When solder paste is printed by hand, the steel foil overhangs the circuit board, and a support on each side of the board must keep it flat as the squeegee runs off the edge with 100 N of press and 50 N of drag. The support stands across a table 300 mm wide, over M4 threads 130 mm either side of the table's centre line. Measured from the table top, boards rest at 17.4 mm and are 0.8 to 1.6 mm thick; 0.2 mm shims can be laid underneath for the thicker ones. Nothing may stand above the supporting face, paste is wiped off with alcohol, and 1,200 are needed a year for a machine that one person carries.

The height matters most here. Shims can raise a support but not lower it, so it is made for the thinnest board: 17.4 + 0.8 = 18.2 mm. Four shims of 0.2 mm then bring it level with a 1.6 mm board.

A plain bar, 300 mm long, supports the foil over the table's full width. It is milled from 6061-T6 and anodised against paste and alcohol. It weighs 0.26 kg, about a third of the same bar in steel. The two bars of a machine are matched in height, since any difference would tilt the foil.

Two countersunk M4 screws hold it, in 4.5 mm holes 260 mm apart. The countersinks are 9.56 mm across at the top, which puts the heads 0.3 mm under the surface, where neither foil nor squeegee can catch them. The 18 mm width leaves 4.2 mm of flat face on each side of a countersink.

The model, in CadQuery:

```python
"""Bar; z = 0 is the supporting face, and the table top lies at z = -18.2 when no shims are fitted."""

import cadquery as cq

M4 = 4
M5 = 5
M6 = 6
M8 = 8
CLEAR = {M4: 4.5, M5: 5.5, M6: 6.6, M8: 9}
TABLE_W = 300
REST_H, THINNEST_BOARD = 17.4, 0.8  # boards rest this high above the table top
BAR_W = 18
BAR_H = REST_H + THINNEST_BOARD
BAR_SCREW_Y = 130
BAR_SINK = 0.3  # the ISO 10642 heads lie this far under the foil
BAR_SINK_D = 2.24 * M4 + 2 * BAR_SINK

bar = (
    cq.Workplane("XY")
    .rect(TABLE_W, BAR_W)
    .extrude(-BAR_H)
    .pushPoints([(-BAR_SCREW_Y, 0), (BAR_SCREW_Y, 0)])
    .cskHole(CLEAR[M4], BAR_SINK_D, 90)
)

result = bar
```
